We need a removable top for the hood over a positioner's main drive, to keep out spatter and grinding dust. It comes off whenever the machine is lifted. Datum: the inner face of the hood's back panel, x forward. The two side panels have their outer faces 366 mm apart, and run to x = 505. Along their tops, 30 mm lips are bent inward, level with the upper edge of the 2 mm back panel. The lips carry M6 nuts at x = 40, 260 and 480, each 19 mm inside the panel's outer face. Cover all three panels' top edges without overhang. A hand may lean on the middle with 200 N. Yearly need: 150.

The lips already give a flat seat and threads, so the lid stays a flat sheet: S235, laser cut, 507 × 366 × 2 mm. The 507 mm covers the side panels' 505 and the back panel's own 2 mm, and so closes the joint at the rear.

Between the lips 306 mm is unsupported. If a 300 mm wide strip takes the hand's 200 N, it sees 200 × 306 / 4 / 200 mm³ = 77 MPa and bows by about 3 mm. A 1 mm sheet would see 306 MPa and stay bent.

Six 6.6 mm holes match the nuts and leave 0.3 mm each way for the panels' bends. The edges are broken after cutting, as people handle the lid bare-handed, and the corners have a 2 mm radius.

The model, in FreeCAD:

```python
"""Hood lid. x = 0 is the back panel's inner face, but x runs backward here, so the brief's x = 40 is -40. The lid's underside is z = 0."""

import FreeCAD as App
import Part
from FreeCAD import Vector

BOTH = (-1, 1)
CLEAR = {3: 3.4, 4: 4.5, 5: 5.5, 6: 6.6, 8: 9, 10: 11, 12: 13.5, 16: 17.5}  # ISO 273, medium

HOOD_FRONT, HOOD_BACK = 1195, 1702
COLUMN_W = 350
RAIL_T = 6
HOOD_T = 2
HOOD_R = 2
HOOD_HALF = COLUMN_W / 2 + RAIL_T + HOOD_T
PANEL_W = HOOD_BACK - HOOD_T - HOOD_FRONT
LIP_SCREW = 19
LID_HOLES = [Vector(x, side * (HOOD_HALF - LIP_SCREW), 0) for x in (-40, -260, -480) for side in BOTH]


def rounded(w, h, t, r, corner):
    box = Part.makeBox(w, h, t, corner)
    uprights = [e for e in box.Edges if e.BoundBox.ZLength > t / 2]
    return box.makeFillet(r, uprights)


plate = rounded(PANEL_W + HOOD_T, 2 * HOOD_HALF, HOOD_T, HOOD_R, Vector(-PANEL_W, -HOOD_HALF, 0))
holes = [Part.makeCylinder(CLEAR[6] / 2, HOOD_T + 2, p - Vector(0, 0, 1)) for p in LID_HOLES]

result = plate.cut(holes)
Part.show(result)
```
